Design the finger that grips bars of 0 to 42 mm in a lathe's bar puller, two to a tool, 4,000 a year. From its pivot axis, the bar's axis lies 19 mm inboard. It turns on a 5 mm slotted spring pin that stands up to 5.14 mm, in a 10.2 mm wide slot. A collar's flat rear face, 1.6 mm ahead in mid-setting, moves 4.4 mm back and 3.0 mm forward to swing it; the groove behind the collar has its root 15.2 mm inboard. A 3.4 mm coil spring pushes outward 9.6 mm ahead. Bar ends come back to 15.5 mm ahead. The finger may reach 48 mm ahead and, when open, 16 mm outboard. It is pushed over the bar's end and must grip by its own bending, with 280 N at about 0.4 mm and 750 N at most, in coolant.

Gripping by bending calls for a hard, elastic blade: 42CrMo4 at 48 HRC, milled from flat bar, with eye, sides and ramp ground afterwards.

The arm is 12.5 mm long and ends in a 5 mm round nose, 0.2 mm short of the groove's root. Waists on both sides let it rock under the collar. The eye is 5.2 mm, free on the pin.

The biting edge lies 36 mm ahead and 6.4 mm inboard, so it is the blade's innermost point at every gap. The blade is 10 mm wide and tapers from about 4.1 to 3.1 mm. At 750 N its root sees 750 × 23 / (10 × 4.1² / 6) = 615 MPa, before the corner's notch effect.

A 30° ramp, curving into a 48° entry, lets the bar's end spread the fingers. Side bevels let the tip go on sideways. A 4 mm radius hollow at the root seats the coil spring.

The part in build123d (millimetres):

```python
"""Finger."""

import math
from build123d import *

COIL_ABOVE = 9.6  # its axis ahead of the pivot
FINGER_W = 10
EYE_R, EYE_D = 6, 5.2  # ground; it turns freely on the slotted pin, which springs back between the slot's walls, and the coil spring takes up its play
BACK_KNEE, BACK_KNEE_R = (5.1, 30.1), 3
BELLY_KNEE_X, BELLY_ROOT_X, BELLY_R = 2, 1.1, 3.2
BACK_SLOPE, BELLY_SLOPE = 37, 41  # degrees from a line square to the finger's length to the inturned part, outside and inside
BITE = (-6.4, 36)  # the edge that bites the bar: ground sharp, and the blade's innermost point at every gap
RAMP_ANGLE, RAMP_L = 30, 0.9  # lead-in by which the bar's end spreads the fingers: a ground ramp up from the bite
ENTRY_ANGLE, ENTRY_R, CROWN_R = 48, 3, 0.4  # it curves into a steeper entry, which the bar meets while the blade is still unbent
SIDE_LEAD, SIDE_LEAD_ANGLE = 0.8, 30  # bevels on both sides of the tip let it go on from the side
CRADLE_R, CRADLE_ANGLE = 4, 35  # the blade's root curves on past level, and seats the coil spring
ARM_L, ARM_ANGLE = 12.5, 4  # the nose lies so many degrees behind the pivot
NOSE_D, ARM_WAIST_R = 5, (4, 8)  # the waist, in front and behind, lets the nose rock under the collar
NOSE = Vector(-ARM_L, 0).rotate(Axis.Z, ARM_ANGLE)
CRADLE = (-math.sqrt((EYE_R + CRADLE_R) ** 2 - COIL_ABOVE**2), COIL_ABOVE)


def tan(degrees):
    return math.tan(math.radians(degrees))


def heading(degrees):
    """The unit vector so many degrees outward from the finger's length."""
    return Vector(0, 1).rotate(Axis.Z, -degrees)


def crossing(a, a_way, b, b_way):
    """Where the line through a meets the line through b."""
    return Vector(a) + a_way * ((Vector(b) - Vector(a)).cross(b_way).Z / a_way.cross(b_way).Z)


def corners(sketch, *places):
    """The sketch's vertices nearest to these places."""
    return [sketch.vertices().sort_by_distance(place)[0] for place in places]


def finger_outline(stock=0):
    """The finger seen along its pin, with stock on the ramp."""
    belly, ramp, entry = heading(90 + BELLY_SLOPE), heading(RAMP_ANGLE), heading(ENTRY_ANGLE)
    on_ramp, ramp_top = Vector(BITE) + heading(RAMP_ANGLE - 90) * stock, Vector(BITE) + ramp * RAMP_L
    bite, entry_foot = crossing(on_ramp, ramp, BITE, belly), crossing(on_ramp, ramp, ramp_top, entry)
    crown = crossing(ramp_top, entry, BACK_KNEE, heading(90 + BACK_SLOPE))
    belly_knee = crossing(BITE, belly, (BELLY_KNEE_X, 0), heading(0))
    lip = Vector(CRADLE) + heading(90 - CRADLE_ANGLE) * CRADLE_R
    lip_foot = crossing(lip, heading(45), belly_knee, belly_knee - Vector(BELLY_ROOT_X, 0))
    heel = Vector(EYE_R, 0).rotate(Axis.Z, math.degrees(math.atan2(BACK_KNEE[1], BACK_KNEE[0]) - math.acos(EYE_R / math.hypot(*BACK_KNEE))))
    waists = []
    for way, radius in zip((-1, 1), ARM_WAIST_R):
        to_eye, to_nose = EYE_R + radius, NOSE_D / 2 + radius
        spread = math.degrees(math.acos((ARM_L**2 + to_eye**2 - to_nose**2) / (2 * ARM_L * to_eye)))
        waists.append(NOSE.normalized().rotate(Axis.Z, way * spread) * to_eye)
    with BuildSketch() as outline:
        Polygon((0, 0), waists[0], NOSE, waists[1], align=None)
        Polygon((0, 0), heel, BACK_KNEE, crown, entry_foot, bite, belly_knee, lip_foot, lip, CRADLE, align=None)
        for centre, radius in (*zip(waists, ARM_WAIST_R), (CRADLE, CRADLE_R)):
            with Locations(centre):
                Circle(radius, mode=Mode.SUBTRACT)
        with Locations(NOSE):
            Circle(NOSE_D / 2)
        Circle(EYE_R)
        fillet(corners(outline, belly_knee, lip_foot), BELLY_R)
        fillet(corners(outline, BACK_KNEE), BACK_KNEE_R)
        fillet(corners(outline, entry_foot), ENTRY_R)
        fillet(corners(outline, crown), CROWN_R)
        Circle(EYE_D / 2, mode=Mode.SUBTRACT)
    return outline.sketch


def tip_plane():
    """Through the bite, square to the tip's end: x points into the blade, y across it, and z along the end."""
    slant = (RAMP_ANGLE + ENTRY_ANGLE) / 2
    return Plane(Vector(BITE), x_dir=heading(slant + 90), z_dir=heading(slant))


with BuildPart() as finger:
    extrude(finger_outline(), amount=FINGER_W / 2, both=True)
    with BuildSketch(tip_plane()):
        Polygon((SIDE_LEAD, FINGER_W / 2), (-SIDE_LEAD, FINGER_W / 2), (-SIDE_LEAD, FINGER_W / 2 - 2 * SIDE_LEAD / tan(SIDE_LEAD_ANGLE)), align=None)
        mirror(about=Plane.XZ)
    extrude(amount=FINGER_W / 2, both=True, mode=Mode.SUBTRACT)

result = finger.part
```
